Link from shoulder to elbow of a carton-stacking robot. Datum: shoulder axis Z, outward from the robot's middle; X toward the elbow.

- Shoulder drive: face at Z 52, 166 mm spigot, twelve M12 on 130 mm in three groups, 20° apart; 10 mm dowel at X −65. Peak 2690 N m, little to spare.
- Elbow drive at X 730: face at Z 102, 135 mm spigot, nine M10 on 100 mm in three groups, 24° apart; 10 mm dowel at X 680. Peak 1025 N m.
- The screw heads of the two drives bear on quenched steel discs, 6 mm thick, 176 and 152 mm across. An M10 × 1 grease plug sits on each axis.
- Shoulder stop: fixed 80 mm bush, Z 86 to 126, 165 mm from the axis, met at 80° and 289° from X with 76 kN.
- Elbow stop: carry a 36 mm steel pin at X 608, 40 mm deep from Z 99; 31 kN.
- 8 mm locking pins 143 and 114 mm from the two axes, at 54.89° and −83.77° from X.
- A 15 mm cable bundle runs inside. At each end a block clamp holds it, on two M5 38 mm apart; one M5 earth stud stands beside the clamp near the elbow.
- 600 a year.

Each kilogram at mid-length takes 3.6 N m from a shoulder drive with little to spare. Iron would weigh 2.7 times as much, so the arm is A356, aged to T6. At 600 a year, a hollow link this long suits cored sand casting.

The shank is a closed box of 126 × 102 mm at mid-length with 12 to 14 mm walls. Two mouths let the core out and the cables through. The outside parts at Z 125 with at least 1.5° draft.

Each hub has a 3 mm deep recess for the drive's spigot. Wells from outside sink the screw heads with their steel discs, which spread the load on the soft alloy, and leave 54 and 26 mm of metal under them. The dowels enter radial slots, so that only the spigots centre.

Two lugs, 60 mm wide and 47 mm high, meet the shoulder stop. The bush, by then squeezed by 12 mm, presses on their flanks 36 mm beyond the hub's edge. At that edge they see 76 000 × 36 / 28 200 = 97 MPa, where the alloy yields at 165. A boss beside the elbow hub holds the stop pin.

CAD program (CadQuery, mm):

```python
"""Upper arm."""

import math
import cadquery as cq


def polar(radius, angle):
    return radius * math.cos(math.radians(angle)), radius * math.sin(math.radians(angle))


def three_groups(count, circle, step):
    return [polar(circle / 2, 120 * g + step * (k - (count - 1) / 2)) for g in range(3) for k in range(count)]


def oblong(x0, x1, y0, y1, r):
    """The corner circles of a rounded rectangle."""
    return [(x1 - r, y1 - r, r), (x0 + r, y1 - r, r), (x0 + r, y0 + r, r), (x1 - r, y0 + r, r)]


def spoke(angle, start, end, width, r):
    """The corner circles of a rounded bar along a radius."""
    c, s = polar(1, angle)
    return [(x * c - y * s, x * s + y * c, r) for x, y, r in oblong(start, end, -width / 2, width / 2, r)]


def lug_angles(radius, bush, reached, width, height):
    """Where two lugs stand so that their flanks, drafted over height, meet a stop's bush at the two angles that it reaches."""
    back = math.degrees(math.asin(((bush + width) / 2 - height * math.tan(math.radians(DRAFT))) / radius))
    return min(reached) - back, max(reached) + back


CENTRE = [(0, 0)]
CLOSE_FIT = 0.02  # the play of a dowel across its slot
DOWEL_TRAVEL = 1  # a dowel's slot is this much longer than wide
EDGE_BREAK = 0.5  # on the cut rims that a hand meets
DRAFT = 1.5
DRILL_POINT = 0.3  # times the diameter
TAP_RUN = 3  # pitches drilled past a blind thread
PAD_CORNER = 9.5
UPPER_ARM = 730
RANGE = {"J2": (-65, 140), "J3": (-110, 75)}
OVERRUN = {"J2": 2, "J3": 0.5}  # folded right in, J3 has squeezed its bush by 78.4; a wrist cover would reach the shoulder at 79.7
STOPPED = {axis: (RANGE[axis][0] - more, RANGE[axis][1] + more) for axis, more in OVERRUN.items()}
ARM_PIN = 8
CLAMP_TURNED = [(0, -19), (0, 19)]
J2_STOP_R, J2_STOP_BUSH, J2_STOP_LENGTH = 165, 80, 40
J3_STOP_R, J3_STOP_BUSH, J3_STOP_LENGTH = 122, 50, 30
J3_STOP_SEAT, J3_STOP_DEEP = 36, 40
J2_STOP_ANGLE = 237
J2_BOSS_L = 86
J2_OUT = 52
J2_PILOT = 166
J2_OUT_CIRCLE = 130
J3_OUT = 42
J3_PILOT = 135
J3_OUT_CIRCLE = 100
ARM_PARTING = 125
ARM_ROWS = [(*row, 5, ARM_PARTING) for row in (
    (30, -86, 86, 66, 134), (110, -84, 86, 68, 147), (170, -72, 80, 78, 178), (240, -60, 76, 88, 194), (365, -52, 74, 94, 196),
    (490, -52, 70, 96, 194), (560, -56, 66, 100, 178), (620, -60, 64, 103, 153), (700, -62, 62, 105, 141))]
RIB_H, RIB_ROOT, RIB_W = 5, 13, 18  # a rounded rib runs along each flank, from hub to hub
ARM_RIBS = [[(row[0], *sorted((row[k] - side * RIB_ROOT, row[k] + side * RIB_H)), ARM_PARTING - RIB_W / 2, ARM_PARTING + RIB_W / 2, 2.2, ARM_PARTING) for row in ARM_ROWS]
            for k, side in ((1, -1), (2, 1))]
ARM_ROOM_ROWS = [(*row, 4, sum(row[3:]) / 2) for row in (
    (120, -62, 64, 84, 124), (150, -60, 64, 88, 133), (190, -53, 62, 94, 164), (240, -46, 60, 101, 181), (365, -38, 60, 106, 184), (490, -38, 56, 108, 181), (560, -40, 48, 113, 162))]
LOWER_HUB, UPPER_HUB, HUB_EDGE = (122, 49, 140), (99, 99, 146), 8  # radius, inner face, outer face
J2_LUG = (96, 170, 60, 8)
J3_LUG_W = 40
J2_LUG_FACE, J2_LUG_TOP = J2_BOSS_L + 3, 136  # the lugs stand outboard, where the folded wrist passes beside them
J2_LUG_ANGLES = lug_angles(J2_STOP_R, J2_STOP_BUSH, [J2_STOP_ANGLE - 90 + end for end in STOPPED["J2"]], J2_LUG[2], ARM_PARTING - J2_BOSS_L - J2_STOP_LENGTH)
J3_LUG_ANGLES = lug_angles(J3_STOP_R, J3_STOP_BUSH, [end - 90 for end in STOPPED["J3"]], J3_LUG_W, UPPER_HUB[1] - J3_STOP_LENGTH)  # on the elbow
J3_BOSS_R = 30
J2_ZERO_R, J3_ZERO_R = 143, 114  # each zero pin passes a lug, and an ear on the other link
ARM_EAR = spoke(J3_LUG_ANGLES[1] - 90, 85, J3_ZERO_R + 11, 22, 10)
EAR_TOP, EAR_THICK = ARM_PARTING + 5, 29
ARM_MOUTHS, MOUTH_FLOOR = [oblong(95, 225, -34, 34, 16), oblong(505, 640, -34, 34, 16)], 148
ARM_PAD_Z = MOUTH_FLOOR - 2
J3_SEAT_Y = 60
LOWER_FLOOR, UPPER_FLOOR = J2_OUT, J3_SEAT_Y + J3_OUT  # of the pilot seats
LOWER_WELL, UPPER_WELL = (178, LOWER_HUB[2] - 34), (154, UPPER_HUB[2] - 18)  # across, floor


def row_outline(x, y0, y1, z0, z1, n, mid, slope):
    """The outline across X at x: y0 to y1 wide at height mid, z0 to z1 high. n: 2 an ellipse, 6 nearly square. Both halves lean in from mid by slope, the draft."""
    y, half, edges = (y0 + y1) / 2, (y1 - y0) / 2, []
    for high in (z1 - mid, z0 - mid):
        lean = min(slope * abs(high), 0.6 * half)
        turns = [k * math.pi / 400 for k in range(401)]
        rise = [abs(math.sin(t)) ** (2 / n) if 0 < k < 400 else 0 for k, t in enumerate(turns)]
        fine = [cq.Vector(x, y + (half - lean * r) * math.copysign(abs(math.cos(t)) ** (2 / n), math.cos(t)), mid + high * r) for t, r in zip(turns, rise)]
        run = [0]
        for a, b in zip(fine, fine[1:]):
            run.append(run[-1] + (b - a).Length)
        points = [fine[0]]
        for k in range(1, 12):
            s = run[-1] * k / 12
            i = sum(r <= s for r in run) - 1
            points.append(fine[i] + (fine[i + 1] - fine[i]) * ((s - run[i]) / (run[i + 1] - run[i])))
        points.append(fine[-1])
        ways = [cq.Vector(0, -lean, way * high).normalized() * (run[-1] / 12) for way in (1, -1)]
        edges.append(cq.Edge.makeSpline(points, tangents=ways, parameters=list(range(13)), scale=False))
    return cq.Wire.assembleEdges(edges)


def even(rows):
    """Rows at even steps, on curves that pass through the given ones and never overshoot them: a loft through uneven sections bulges."""
    steps = [math.hypot(b[0] - a[0], max(abs(v - u) for u, v in zip(a[1:5], b[1:5]))) for a, b in zip(rows, rows[1:])]
    rates = [[(v - u) / h for u, v in zip(a, b)] for a, b, h in zip(rows, rows[1:], steps)]
    slopes = [rates[0], *([2 * p * q / (p + q) if p * q > 0 else 0 for p, q in zip(a, b)] for a, b in zip(rates, rates[1:])), rates[-1]]
    out, count = [], min(max(round(sum(steps) / 25), 8), 30)
    for i in range(count):
        s, k = i * sum(steps) / (count - 1), 0
        while k < len(steps) - 1 and s > steps[k]:
            s, k = s - steps[k], k + 1
        t, h = s / steps[k], steps[k]
        out.append([(1 + 2 * t) * (1 - t) ** 2 * a + t * (1 - t) ** 2 * h * p + t * t * (3 - 2 * t) * b + t * t * (t - 1) * h * q
                    for a, b, p, q in zip(rows[k], rows[k + 1], slopes[k], slopes[k + 1])])
    return out


def lofted(rows):
    """A smooth solid along X through rows (x, y0, y1, z0, z1, n, mid), drafted from mid."""
    slope = math.tan(math.radians(2 * DRAFT))
    return cq.Workplane(obj=cq.Solid.makeLoft([row_outline(*row, slope) for row in even(rows)]))


def hull(circles):
    """The outline of a band drawn anticlockwise round circles (x, y, radius)."""
    if len(circles) == 1:
        x, y, r = circles[0]
        return cq.Workplane("XY").moveTo(x, y).circle(r)

    def on(c, a):
        return c[0] + c[2] * math.cos(a), c[1] + c[2] * math.sin(a)

    nexts = [*circles[1:], circles[0]]
    ways = [math.atan2(b[1] - a[1], b[0] - a[0]) - math.acos((a[2] - b[2]) / math.dist(a[:2], b[:2])) for a, b in zip(circles, nexts)]
    outline = cq.Workplane("XY").moveTo(*on(circles[0], ways[-1]))
    for k, (a, b) in enumerate(zip(circles, nexts)):
        middle = ways[k - 1] + (ways[k] - ways[k - 1]) % math.tau / 2
        outline = outline.threePointArc(on(a, middle), on(a, ways[k])).lineTo(*on(b, ways[k]))
    return outline.close()


def slab(parting, circles, up, down=0, edges=(0, 0)):
    """A cast block that stands up and down from its parting height with draft; edges: the radii round its two ends."""
    halves = []
    for height, edge, side in ((up, edges[0], 1), (down, edges[1], -1)):
        if height:
            half = hull(circles).extrude(height, taper=DRAFT)
            if edge:
                half = half.faces(">Z").edges().fillet(edge)
            halves.append(half if side > 0 else half.mirror("XY"))
    block = halves[0].union(halves[1]) if halves[1:] else halves[0]
    return block.translate((0, 0, parting))


def spun(points):
    """A solid of revolution round Z from its half outline (radius, z)."""
    return cq.Workplane("XZ").polyline(points).close().revolve(360, (0, 0, 0), (0, 1, 0))


def seat(x, z, d, floor, lead):
    """A round seat in a face that looks down, with a flat floor and a lead-in."""
    r = d / 2
    return spun([(0, z), (r + lead, z), (r, z + lead), (r, floor), (0, floor)]).translate((x, 0, 0))


def well(x, top, d, floor):
    """A round well with a broken edge, beside which metal stands above the face."""
    r, over = d / 2, 3
    return spun([(0, floor), (r, floor), (r, top - EDGE_BREAK), (r + EDGE_BREAK + over, top + over),
                 (r, top + over), (r, top + 8), (0, top + 8)]).translate((x, 0, 0))


def tapped(x, y, z, depth, d=5, pitch=0.8):
    """A blind tapped hole, with the drill that goes first."""
    drill, deep = d - pitch, depth + TAP_RUN * pitch
    return spun([(0, -deep - DRILL_POINT * drill), (drill / 2, -deep), (drill / 2, -depth),
                 (d / 2, -depth), (d / 2, 0), (0, 0)]).translate((x, y, z))


def level(x, z):
    return cq.Workplane("XY", origin=(x, 0, z))


# the cast skin
part = lofted(ARM_ROWS)
for rows in ARM_RIBS:
    part = part.union(lofted(rows))
for x, (radius, inner, outer) in ((0, LOWER_HUB), (UPPER_ARM, UPPER_HUB)):
    part = part.union(slab(ARM_PARTING, [(x, 0, radius)], outer - ARM_PARTING, ARM_PARTING - inner, (HUB_EDGE, 0)))
for angle in J2_LUG_ANGLES:
    part = part.union(slab(ARM_PARTING, spoke(angle, *J2_LUG), J2_LUG_TOP - ARM_PARTING, ARM_PARTING - J2_LUG_FACE, (3, 3)))
part = part.union(slab(ARM_PARTING, ARM_EAR, 5, EAR_THICK - 5, (2, 2)).translate((UPPER_ARM, 0, 0)))
stop_boss = [(UPPER_ARM - J3_STOP_R, 0, J3_BOSS_R), (UPPER_ARM - 80, 0, J3_BOSS_R + 4)]
part = part.union(slab(ARM_PARTING, stop_boss, 0, ARM_PARTING - UPPER_HUB[1]))

# the room inside, and the two openings by which the harness enters and leaves the shank
room = lofted(ARM_ROOM_ROWS)
for mouth in ARM_MOUTHS:
    room = room.union(slab(MOUTH_FLOOR, mouth, 70))
part = part.cut(room)

# the broken rims of the hubs' inner faces
r, z = LOWER_HUB[0] - (ARM_PARTING - LOWER_HUB[1]) * math.tan(math.radians(DRAFT)), LOWER_HUB[1]
part = part.cut(spun([(r - EDGE_BREAK - 1, z - 1), (r + 1, z - 1), (r + 1, z + EDGE_BREAK + 1)]))
part = part.faces("-Z").filter(lambda f: abs(f.Center().z - UPPER_HUB[1]) < 0.01).edges().chamfer(EDGE_BREAK)

# pilot seats and wells
part = part.cut(seat(0, LOWER_HUB[1], J2_PILOT, LOWER_FLOOR, 0.5))
part = part.cut(seat(UPPER_ARM, UPPER_HUB[1], J3_PILOT, UPPER_FLOOR, 0.5))
part = part.cut(well(0, LOWER_HUB[2], *LOWER_WELL))
part = part.cut(well(UPPER_ARM, UPPER_HUB[2], *UPPER_WELL))

# milled pads
for x, length in ((135, 34), (584, 56)):
    pad = hull(oblong(-length / 2, length / 2, -30, 30, PAD_CORNER)).extrude(3)
    part = part.cut(pad.translate((x, 0, ARM_PAD_Z)))

# bolt holes, and a tapped port in the middle of each well
for x, floor, depth, bolts, d in (
        (0, LOWER_WELL[1], 54, three_groups(4, J2_OUT_CIRCLE, 20), 13.5),
        (UPPER_ARM, UPPER_WELL[1], 26, three_groups(3, J3_OUT_CIRCLE, 24), 11)):
    part = part.copyWorkplane(level(x, floor)).pushPoints(bolts).hole(d, depth)
    part = part.copyWorkplane(level(x, floor)).pushPoints(CENTRE).cboreHole(9, 10, 12, depth)

# cable clamps
for x in (135, 595):
    for dx, y in CLAMP_TURNED:
        part = part.cut(tapped(x + dx, y, ARM_PAD_Z, 9))

part = part.cut(seat(UPPER_ARM - J3_STOP_R, UPPER_HUB[1], J3_STOP_SEAT, UPPER_HUB[1] + J3_STOP_DEEP, 1))

# a radial slot for a dowel beside each close spigot: the spigot centres, and the dowel only clocks
for x, z in ((-J2_OUT_CIRCLE / 2, LOWER_FLOOR), (UPPER_ARM - J3_OUT_CIRCLE / 2, UPPER_FLOOR)):
    width = 10 + CLOSE_FIT
    part = part.cut(level(x, z).slot2D(width + DOWEL_TRAVEL, width).extrude(11))
    mouth = cq.selectors.BoxSelector((x - 7, -7, z - 0.1), (x + 7, 7, z + 0.1), boundingbox=True)
    part = part.edges(mouth).chamfer(EDGE_BREAK)

# zero pins
part = (part.copyWorkplane(level(0, J2_LUG_TOP)).pushPoints([polar(J2_ZERO_R, J2_LUG_ANGLES[0])])
        .cboreHole(ARM_PIN, 14, 2, J2_LUG_TOP - J2_LUG_FACE))
part = (part.copyWorkplane(level(UPPER_ARM, EAR_TOP)).pushPoints([polar(J3_ZERO_R, J3_LUG_ANGLES[1] - 90)])
        .cboreHole(ARM_PIN, 14, 2, EAR_THICK))

# earth screw
part = part.cut(tapped(570, -19, ARM_PAD_Z, 7))

result = part
```
